This tube runs from the left rear dropout of a steel bicycle up to the seat tube, and is welded at both ends. Datum: the centre of the rear axle, in the frame's middle plane.
- Lower end: 22 mm forward, 32 mm up and 63 mm left, on a dropout plate 6 mm thick whose arm reaches 12 mm up into the stay.
- Upper end: against a 28 mm seat tube that leans 15° back. The stay aims at a point 260 mm forward, 455 mm up and 6 mm left of the middle.
- A 12 mm bridge to the opposite stay is welded on 329 mm from the lower end.
- A tyre 25 mm wide and 678 mm across turns in the middle plane. The axle can move 6 mm forward.
- Load: 1.8 kN along the stay, when the whole 1.1 kN weight lands on the rear wheel, tripled for a kerb.
- 20,000 a year; painted, outdoors.

The load is nearly pure compression, so a plain straight tube does: S355, 14 mm across with a 1.2 mm wall. Over its full 489 mm it would buckle at about 8.6 kN, without counting the bridge, against 1.8 kN. It passes the tyre with about 9 mm to spare, even with the axle forward.

It is sawn to length and notched at the top to the seat tube's 28 mm round, so the weld gap stays close all the way.

The lower end has a slot 6.1 mm wide through both walls. The 6 mm plate slides in and is welded along both sides, which holds it square while the frame is in the jig. The weld also fills the tube's open end, so there is no separate cap.

The part in OpenSCAD (millimetres):

```openscad
// Left seatstay, drawn from the middle of its lower end, with z up the stay.
//
// The bicycle's own points are measured from the ground under the rear axle: x to the rear, y to the right, z up.

$fn = 96;

WHEEL_R = 339;
DROP = 42;
LEAN = 15;  // head and seat tubes stand at 75 degrees
CENTRES = 395.4;  // bracket to rear axle, for 94 links
WALL = 1.2;
TOP_AT = 515;
SEAT_D = 28;
SEATSTAY_D = 14;
SEATSTAY_Y = 6;
SEATSTAY_END = [-22, 32];
REAR_SPACING = 120;
DROPOUT_T = 6;
TAB_L = 12.5;
STAY_SLOT = 6.1;
REAR = [0, 0, WHEEL_R];
BB = [-sqrt(pow(CENTRES, 2) - pow(DROP, 2)), 0, WHEEL_R - DROP];
UP = [sin(LEAN), 0, cos(LEAN)];
SIDE = [0, 1, 0];

function unit(v) = v / norm(v);

// Axes with z from a toward b and y as nearly across the bicycle as can be.
function toward(a, b) =
    let (z = unit(b - a), x = unit(cross(SIDE, z)))
    [x, cross(z, x), z];

// A direction of the bicycle, as seen from a place.
function way(place, direction) = place * direction;

function stay_end(end, side) =
    REAR + [end[0], side * (REAR_SPACING + DROPOUT_T) / 2, end[1]];

CLUSTER = BB + UP * TOP_AT;

start = stay_end(SEATSTAY_END, -1);
end = CLUSTER - SIDE * SEATSTAY_Y;
place = toward(start, end);

module seat_tube() {
    up = way(place, UP);
    translate(way(place, CLUSTER - start))
        rotate([0, acos(up[2]), atan2(up[1], up[0])])
            cylinder(d = SEAT_D, h = 2 * 70, center = true);
}

// At the stay's end: z up the stay in the dropout's plane, y across the bicycle.
module slot() {
    across = way(place, SIDE);
    rotate([atan2(across[2], across[1]), 0, 0])
        hull()
            for (z = [-TAB_L, TAB_L])
                translate([0, 0, z])
                    rotate([0, 90, 0])
                        cylinder(d = STAY_SLOT, h = 2 * SEATSTAY_D, center = true);
}

difference() {
    linear_extrude(height = norm(end - start))
        difference() {
            circle(d = SEATSTAY_D);
            circle(r = SEATSTAY_D / 2 - WALL);
        }
    seat_tube();
    slot();
}
```
